The lower arm of a palletizing robot swings from 44° behind upright to 100° forward and carries the elbow 1,250 mm from its shoulder axis; 200 are needed a year. From its middle plane, the drive's output disc, 245 mm across, faces it at 106 mm on the near side, a 125 mm roller bearing sits at 81 to 105 mm on the far side, and at the elbow a forearm hub 214 mm wide turns on two 90 mm shafts with 150 mm flanges, put in from outside. The drive gives 12.25 kN m at peak, a balancer on the far shaft pulls with 20 kN at 335 mm from the middle plane, a crank behind the arm folds to 25.5° from it, and a 19 mm cable bundle must run inside and be reachable. The arm also carries the buffer block that stops it against the turret at 101° forward, and the buffers that stop the forearm at 25.5° and 164° between the two arms. A 10 mm pin through the turret's near cheek sets its zero, with the arm 60° above level.

Forks at both ends, a hollow middle and a curved back make this a casting, and at 200 a year a sand pattern with one core suits it. I use ductile iron, because the arm also runs into buffers.

Between the forks it is a closed box with 12 mm walls. Near 490 mm from the shoulder it is slimmest, 189 × 220 mm, and peak torque, taken in full there, gives about 23 MPa. The balancer's offset pull, 20 × 0.335 = 6.7 kN m sideways, adds about 11. The forward stop bends it harder: its block takes 2.5 kJ in 19 mm, which is 130 kN on average and some 260 at the end, 0.2 m from the axis. Those 260 × 0.2 = 52 kN m, taken in full at the same place, give about 98 MPa, well under the 250 at which common ductile iron yields. The box bows forward, which leaves room behind it for the crank and its buffer.

The elbow ears stand 224 mm apart, 5 mm clear of the hub on each side. The far ear reaches out to 216 mm and has two ribs, since it holds the balancer's shaft. Two hand holes, 150 × 90 mm, open the far side over cast lugs for cable clips. The core rests on prints in both forks.

The part in CadQuery (millimetres):

```python
"""Lower arm."""

import math
import cadquery as cq

LOWER_ARM_L = 1250
DRAFT = 1.5
LEAD_IN = 1  # chamfer at the mouth of each seat
TIGHT = 0.02
PILOT_PLAY = 0.1
PITCH = {3: 0.5, 4: 0.7, 5: 0.8, 6: 1, 8: 1.25, 10: 1.5, 12: 1.75, 16: 2, 20: 2.5, 24: 3}
TAP_DRILL = {3: 2.5, 4: 3.3, 5: 4.2, 6: 5, 8: 6.8, 9.73: 8.8, 10: 8.5, 12: 10.2, 16: 14, 20: 17.5, 24: 21}
CARBIDE_TIP, HSS_TIP = 140, 118  # point angles of the drills
G18 = 9.73  # pipe thread G1/8, ISO 228
PITCH[G18] = 0.907


def polar(r, angle):
    return r * math.cos(math.radians(angle)), r * math.sin(math.radians(angle))


def pos(x, y, z=0):
    return cq.Location((x, y, z))


def spin(angle):
    """A turn about z."""
    return cq.Location((0, 0, 0), (0, 0, 1), angle)


FLIP = cq.Location((0, 0, 0), (1, 0, 0), 180)
UP, DOWN = cq.Location((0, 0, 0), (1, 0, 0), -90), cq.Location((0, 0, 0), (1, 0, 0), 90)  # turn z to a link's +y and -y
AHEAD = cq.Location((0, 0, 0), (0, 1, 0), 90)
SIDES = (cq.Location(), FLIP)


def solids(*shapes):
    """Several solids, to be added to a part or taken from it in one go."""
    return cq.Workplane().newObject(shapes)


def turned(profile):
    """A solid of revolution about z from (diameter, z) corners."""
    return cq.Workplane("XZ").polyline([(d / 2, z) for d, z in profile]).close().revolve(360, (0, 0, 0), (0, 1, 0)).val()


def hole(at, d, depth, kind="drill", through=True, tip=CARBIDE_TIP):
    """The cutter of a drilled hole; at is its mouth, with z pointing out."""
    if through:
        return turned([(0, 1), (d, 1), (d, -depth - 1), (0, -depth - 1)]).moved(at)
    core = TAP_DRILL[d] if kind == "tap" else d
    full = depth + {"drill": 0, "ream": 2, "tap": 3 * PITCH.get(d, 0)}[kind]  # depth of the drill's full diameter
    step = [(d, -depth), (core, -depth)] if core < d else []
    return turned([(0, 1), (d, 1), *step, (core, -full), (0, -full - core / 2 / math.tan(math.radians(tip / 2)))]).moved(at)


def seat(at, *steps):
    """The cutter of a seat, z pointing out, with the (diameter, depth) steps of its bore and a lead-in at its mouth."""
    d, top = steps[0]
    profile = [(0, 1), (d + 4 * LEAD_IN, 1), (d, -LEAD_IN), (d, -top)]
    for d, depth in steps[1:]:
        profile += [(d, -top), (d, -depth)]
        top = depth
    return turned([*profile, (0, -top)]).moved(at)


def circle_of(at, pcd, count, first=0.0):
    return [at * pos(*polar(pcd / 2, first + 360 * k / count)) for k in range(count)]


def drilled(places, d, depth, through=True):
    return [hole(at, d, depth, "drill", through, HSS_TIP) for at in places]


def tapped(places, d, depth, through=False):
    return [hole(at, d, depth, "tap", through) for at in places]


def reamed(places, d, depth, through=True):
    return [hole(at, d, depth, "ream", through, HSS_TIP) for at in places]


def grease_way(at, depth, through=True):
    """The thread for a nipple or breather, and the passage behind it."""
    return [*drilled([at], TAP_DRILL[G18], depth, through), *tapped([at], G18, 8)]


def outline(corners, plane="XY", offset=0.0):
    """A closed wire through corners (x, y, radius)."""
    points, ends = [cq.Vector(x, y) for x, y, _ in corners], []
    for k, (point, (_, _, r)) in enumerate(zip(points, corners)):
        back, on = (points[k - 1] - point).normalized(), (points[(k + 1) % len(points)] - point).normalized()
        half = math.acos(back.dot(on)) / 2
        leg = r / math.tan(half)
        ends.append((point + back * leg, point + (back + on).normalized() * (r / math.sin(half) - r), point + on * leg) if r else (point,))
    wire = cq.Workplane(plane).workplane(offset=offset).moveTo(ends[0][0].x, ends[0][0].y)
    for k, arc in enumerate(ends):
        if k:
            wire = wire.lineTo(arc[0].x, arc[0].y)
        if len(arc) > 1:
            wire = wire.threePointArc(arc[1], arc[2])
    return wire.close()


def prism(corners, z0, z1, plane="XY"):
    return outline(corners, plane, z0).extrude(z1 - z0).val()


def slab(corners, z0, z1, edge=0.0, slope=DRAFT):
    """The outline at z0, drawn to z1 with draft, and its far edge rounded. Taken from a part, it is a cast pocket."""
    solid = outline(corners, offset=z0).extrude(z1 - z0, taper=slope)
    if edge:
        solid = solid.faces(">Z" if z1 > z0 else "<Z").edges().fillet(edge)
    return solid.val()


def boss(x, y, r, z0, z1):
    """A drafted round boss from z0, of radius r at z1."""
    high, slope = abs(z1 - z0), math.tan(math.radians(DRAFT))
    foot = cq.Plane((x, y, z0), (0, 1, 0), (0, 0, z1 - z0))
    return cq.Solid.makeCone(r + high * slope, r, high).moved(cq.Location(foot))


def stations(rows, count):
    """Rows at even steps along a smooth curve through the given ones."""
    steps = [math.hypot(b[0] - a[0], max(abs(v - u) for u, v in zip(a[1:], b[1:]))) for a, b in zip(rows, rows[1:])]
    rates = [[(v - u) / h for u, v in zip(a, b)] for a, b, h in zip(rows, rows[1:], steps)]
    slopes = [rates[0], *([(p * k + q * h) / (h + k) for p, q in zip(a, b)] for a, b, h, k in zip(rates, rates[1:], steps, steps[1:])), rates[-1]]
    for i in range(count):
        s, k = i * sum(steps) / (count - 1), 0
        while k < len(steps) - 1 and s > steps[k]:
            s, k = s - steps[k], k + 1
        t, h = s / steps[k], steps[k]
        yield [(1 + 2 * t) * (1 - t) ** 2 * a + t * (1 - t) ** 2 * h * p + t * t * (3 - 2 * t) * b + t * t * (t - 1) * h * q
               for a, b, p, q in zip(rows[k], rows[k + 1], slopes[k], slopes[k + 1])]


def beam(rows, section, count):
    """A smooth solid along x; section turns the rest of a row into (y, z, radius) corners."""
    return cq.Solid.makeLoft([outline(section(*sizes), "YZ", x).val() for x, *sizes in stations(rows, count)])


def box_section(y0, y1, half, r):
    return [(y0, -half, r), (y1, -half, r), (y1, half, r), (y0, half, r)]


def mirrored(corners):
    """Corners on one side of the first axis, and back along the other."""
    return [*corners, *[(a, -b, r) for a, b, r in reversed(corners) if b]]


def oblong(w, h, r, x=0.0, y=0.0):
    return [(x + a * w / 2, y + b * h / 2, r) for a, b in ((-1, -1), (1, -1), (1, 1), (-1, 1))]


def slot(length, width):
    """The corners of an oblong hole along x."""
    return oblong(length, width, width / 2 - 2)


B30214 = (70, 125, 26.25, 21, 12.9, 18)
LUG_IN, LUG_OUT, EAR_IN, EAR_OUT, EAR_RECESS = 55, 107, 112, 162, 18
END_CAP = (110, 10)  # closes the inner side of an arm bearing
LUG_R, LUG_STEPS = 88, ((B30214[1] - TIGHT, 41), (END_CAP[0], LUG_OUT - LUG_IN))
FAR_EAR_OUT = 216  # the ear that carries the balancer is ribbed
SHAFT_D, SHAFT_FLANGE, SHAFT_SCREWS = 90, 150, (126, 8, 22.5)
NEAR_FACE = 195
RV_OUTPUT = 245
RV_REACH = 89
RV_DOWEL = pos(100, 0)
RV_OUTPUT_SCREWS = ((200, 4, 17), (140, 2, 25))  # circle, screws in a group, degrees apart: 18 M16 slip at 26 kN m, the reducer's limit is 24.5
RV_GREASE_WAYS = (140, 3, 240)  # grease goes in at the output, along the crankshafts through the cycloid stage, and out at the motor's adapter
BLOCK_AT = pos(175, -155, -30) * spin(-12) * DOWN
BLOCK_SCREWS = [pos(0, y) for y in (-35, 35)]
ZERO_PIN = 10
ZERO_ARM_ANGLE = 60
ZERO_NEAR = pos(165, 118)


def output_screws(at):
    """Three groups of through-bolts, between the reducer's crankshafts."""
    return [place for pcd, count, apart in RV_OUTPUT_SCREWS for k in range(count) for place in circle_of(at, pcd, 3, 60 + apart * (k - (count - 1) / 2))]


def output_dowel_hole(at):
    """The dowel is fast in the reducer and slides into the hub: it only clocks what the pilot centres and the screws drive."""
    return hole(at * RV_DOWEL, 12 + PILOT_PLAY, 16, "ream", False)


def output_nipple(r, z):
    return spin(RV_GREASE_WAYS[2]) * pos(r, 0, z) * AHEAD


def output_grease_way(nipple, face):
    """From a nipple on a hub's rim to the reducer's output, which lies at the height face."""
    x, y, z = nipple.toTuple()[0]
    mouth = circle_of(pos(0, 0, face), *RV_GREASE_WAYS)[0] * SIDES[face < z]
    return [*grease_way(nipple, round(math.hypot(x, y)) - RV_GREASE_WAYS[0] / 2 + 6, False), *drilled([mouth], 8, abs(face - z) - 2, False)]


ARM_WALL, ARM_HUB_R, LEG_IN, LEG_OUT, CROTCH = 12, 150, 68, 122, 1050
LOWER_ARM_ROWS = [(0, -135, 110, 112), (90, -157, 78, 112), (190, -179, 40, 111), (350, -206, -8, 110), (490, -218, -29, 110), (620, -214, -22, 114), (755, -196, 12, 125),
                  (890, -165, 46, 138), (1030, -131, 70, 149), (1150, -107, 86, 156), (1250, -96, 96, 159), (1360, -96, 96, 159)]
ARM_COVERS, ARM_HAND_HOLE = [pos(350, -107, -120) * spin(-10) * FLIP, pos(740, -93, -140) * spin(12) * FLIP], (150, 90)
COVER_LAP = 18
CLIP_LUG_Z = 12
CLIP_LUG_T = 12
CLIP_REACH = 21
BUFFER_AT = pos(952, -166) * spin(13) * DOWN
SCOOP, SCOOP_DEEP = [(150, 106, 0), (40, 92, 250), (-72, 42, 45)], 26  # the recess round the buffer
CRANK_BUFFER, SADDLE_AT = pos(225, 41) * UP, pos(888, 139) * spin(8)
TAIL_BUFFERS = [SADDLE_AT * pos(x, 0) * UP for x in (-36, 36)]
SADDLE, SADDLE_RIB = [(-104, -112, 0), (66, -98, 0), (66, -3, 3), (-66, -3, 3)], [(762, 4, 0), (822, 20, 0), (808, 80, 8), (778, 84, 8)]
BACKINGS = ([(138, -230, 0), (290, -230, 0), (290, -186, 0), (212, -116, 20), (138, -116, 8)], [(180, 80, 0), (180, 5, 0), (290, -6, 0), (290, 80, 0)], oblong(20, 90, 6, 925, 55))
BLOCK_RECESS = [(-55, 0, 6), (44, 0, 10), (66, -24, 0), (-62, -24, 0)]
BADGE, BADGE_H = [(855, 18, 3), (818, -59, 10), (602, -141, 3), (659, -37, 10)], 3
HUB_LAND, HUB_LAND_Z = [(60, 68, 20), (232, 10, 60), (292, -90, 120), (280, -174, 20), (60, -132, 20)], 115
OUTPUT_Z = NEAR_FACE - RV_REACH
EARS = [pos(LOWER_ARM_L, 0) * side * pos(0, 0, out) for side, out in zip(SIDES, (EAR_OUT, FAR_EAR_OUT))]
EAR_RIB, EAR_RIB_T = [(-410, -126, 0), (-240, 4 - FAR_EAR_OUT, 300), (0, 4 - FAR_EAR_OUT, 0), (0, -126, 0)], 38
LEG_NIPPLE = spin(250) * pos(ARM_HUB_R + 0.6, 0, -107) * AHEAD
ARM_NIPPLE = output_nipple(ARM_HUB_R + 1.1, (OUTPUT_Z + LEG_IN) / 2)


def cover_outline(hand_hole, more=0):
    return slot(*[size + 2 * (COVER_LAP + more) for size in hand_hole])


def cover_screws(hand_hole):
    """Three round each end of a hand hole."""
    length, width = hand_hole
    return [spin(turn) * pos((length - width) / 2, 0) * pos(*polar(width / 2 + 10, angle)) for turn in (0, 180) for angle in (-85, 0, 85)]


def clip_seat(cover):
    return cover * pos(0, -CLIP_REACH / 2, cover.toTuple()[0][2] - CLIP_LUG_Z)


def clip_lug(cover):
    return prism(oblong(36, 130, 12, 0, -51), -CLIP_LUG_T, 0).moved(clip_seat(cover))


def cover_holes(covers, hand_hole):
    return [*tapped([cover * at for cover in covers for at in cover_screws(hand_hole)], 5, 10), *tapped([clip_seat(cover) for cover in covers], 6, CLIP_LUG_T, True)]


LOWER_ARM_SEATS = [
    seat(pos(0, 0, LEG_OUT), (RV_OUTPUT + PILOT_PLAY, LEG_OUT - OUTPUT_Z)),
    seat(pos(0, 0, -LEG_OUT) * FLIP, LUG_STEPS[0], (LUG_STEPS[1][0], LEG_OUT - LEG_IN)),
    *[seat(at, (SHAFT_FLANGE + 2, EAR_RECESS), (SHAFT_D, out - EAR_IN)) for at, out in zip(EARS, (EAR_OUT, FAR_EAR_OUT))],
]
LOWER_ARM_HOLES = [
    *tapped(output_screws(pos(0, 0, OUTPUT_Z)), 16, OUTPUT_Z - LEG_IN, True),
    *tapped([at for ear in EARS for at in circle_of(ear * pos(0, 0, -EAR_RECESS), *SHAFT_SCREWS)], 10, 20),
    *cover_holes(ARM_COVERS, ARM_HAND_HOLE),
    *grease_way(LEG_NIPPLE, 90),
    *output_grease_way(ARM_NIPPLE, OUTPUT_Z),
    *reamed([spin(-ZERO_ARM_ANGLE) * ZERO_NEAR * pos(0, 0, HUB_LAND_Z)], ZERO_PIN, 12, False),
]
ARM_DOWEL_HOLE = output_dowel_hole(pos(0, 0, OUTPUT_Z))
BUFFER_HOLES = [*tapped([BUFFER_AT, CRANK_BUFFER, *TAIL_BUFFERS], 10, 16), *tapped([BLOCK_AT * at for at in BLOCK_SCREWS], 8, 14)]
LIFTING_LUG = [(930, 46, 0), (1042, 64, 0), (1026, 120, 16), (930, 106, 16)]
LIFTING_HOLES = drilled([pos(996, 91, 14)], 18, 28)


def crowned_section(y0, y1, half):
    """A box with round edges, whose front and back lean in from the parting."""
    lean = half * 0.04
    return mirrored([(y0 - lean / 2, 0, 200), (y0 + lean / 2, half, 14), (y1 - lean / 2, half, 14), (y1 + lean / 2, 0, 200)])


def buffer_boss(at):
    return turned([(0, -SCOOP_DEEP - 4), (74, -SCOOP_DEEP - 4), (58, 0), (0, 0)]).moved(at)


def cover_seam(cover):
    """Selects the edges where a cover's pad meets the beam."""
    x, y, z = cover.toTuple()[0]
    return cq.selectors.BoxSelector((x - 100, y - 100, z + 1), (x + 100, y + 100, z + 28), boundingbox=True)


def lower_arm_skin():
    arm = cq.Workplane(obj=beam(LOWER_ARM_ROWS, crowned_section, 18))
    crown = [boss(LOWER_ARM_L, 0, 95, 0, z) for z in (170, -170)]
    end = cq.Workplane(origin=(LOWER_ARM_L + 8, 0, 0)).box(150, 300, 336, centered=(False, True, True))
    arm = arm.cut(end.cut(solids(*crown)))
    for side, out in ((1, EAR_OUT), (-1, FAR_EAR_OUT)):
        arm = arm.union(solids(boss(0, 0, ARM_HUB_R, 0, side * LEG_OUT), boss(LOWER_ARM_L, 0, LUG_R, side * 140, side * out)))
    arm = arm.union(solids(*[slab(cover_outline(ARM_HAND_HOLE, 1), -28, 0).moved(at) for at in ARM_COVERS]))
    arm = arm.edges(cover_seam(ARM_COVERS[0]) + cover_seam(ARM_COVERS[1])).fillet(3)
    rib = slab(oblong(440, EAR_RIB_T, 4, -205), -120, -FAR_EAR_OUT).intersect(prism(EAR_RIB, -EAR_RIB_T, EAR_RIB_T, "XZ"))
    arm = arm.union(solids(*[rib.moved(pos(LOWER_ARM_L, y) * spin(8)) for y in (-60, 60)]))
    arm = arm.union(solids(buffer_boss(BUFFER_AT), buffer_boss(CRANK_BUFFER)))
    for side in (1, -1):
        arm = arm.union(solids(slab(SADDLE, 0, side * 29).moved(SADDLE_AT), slab(SADDLE_RIB, 0, side * 112)))
    badge = slab(BADGE, 108, 145).intersect(beam([(x, -240, 120, half + BADGE_H, 0) for x, _, _, half in LOWER_ARM_ROWS], box_section, 18))
    return (
        arm.union(solids(*[boss(0, 0, 26, -8, 0).moved(at) for at in TAIL_BUFFERS]))
        .union(solids(slab(HUB_LAND, HUB_LAND_Z - 7, HUB_LAND_Z, slope=45)))
        .union(solids(badge))
        .union(solids(*[slab(LIFTING_LUG, 0, z, 5) for z in (14, -14)]))
    )


def lower_arm_hollow():
    """The room inside, the gaps of both forks, the cable ways between them and the buffer's recess."""
    rows = [(x, y0 + ARM_WALL, y1 - ARM_WALL, half - ARM_WALL, 14) for x, y0, y1, half in LOWER_ARM_ROWS[2:9]]
    scoop_wall = prism(mirrored([(x - ARM_WALL, y + ARM_WALL / 2, r) for x, y, r in SCOOP]), -SCOOP_DEEP - ARM_WALL, 0).moved(BUFFER_AT)
    scoop = slab(mirrored(SCOOP), -2, -SCOOP_DEEP, 6).moved(BUFFER_AT).cut(buffer_boss(BUFFER_AT))
    return (
        cq.Workplane(obj=beam(rows, box_section, 12))
        .cut(solids(scoop_wall, *[clip_lug(at) for at in ARM_COVERS]))
        .union(solids(prism(mirrored([(170, LEG_IN, 25), (-200, LEG_IN, 0)]), -200, 240, "XZ")))
        .union(solids(prism(mirrored([(1400, EAR_IN, 0), (CROTCH, EAR_IN, 70)]), -150, 190, "XZ")))
        .cut(solids(*[prism(backing, -LEG_OUT, LEG_OUT) for backing in BACKINGS]))
        .union(solids(prism(BLOCK_RECESS, -68, 72).moved(BLOCK_AT * UP)))
        .union(solids(prism(box_section(-118, 5, 42, 25), 160, 200, "YZ")))
        .union(solids(prism(box_section(-88, 40, 62, 30), 1020, 1090, "YZ")))
        .union(solids(*[slab(slot(*ARM_HAND_HOLE), -45, 20).moved(at) for at in ARM_COVERS]))
        .union(solids(scoop))
    )


arm = (
    lower_arm_skin()
    .cut(lower_arm_hollow())
    .cut(solids(*LOWER_ARM_SEATS))
    .cut(solids(*LOWER_ARM_HOLES, ARM_DOWEL_HOLE, *BUFFER_HOLES, *LIFTING_HOLES))
)

result = arm
```
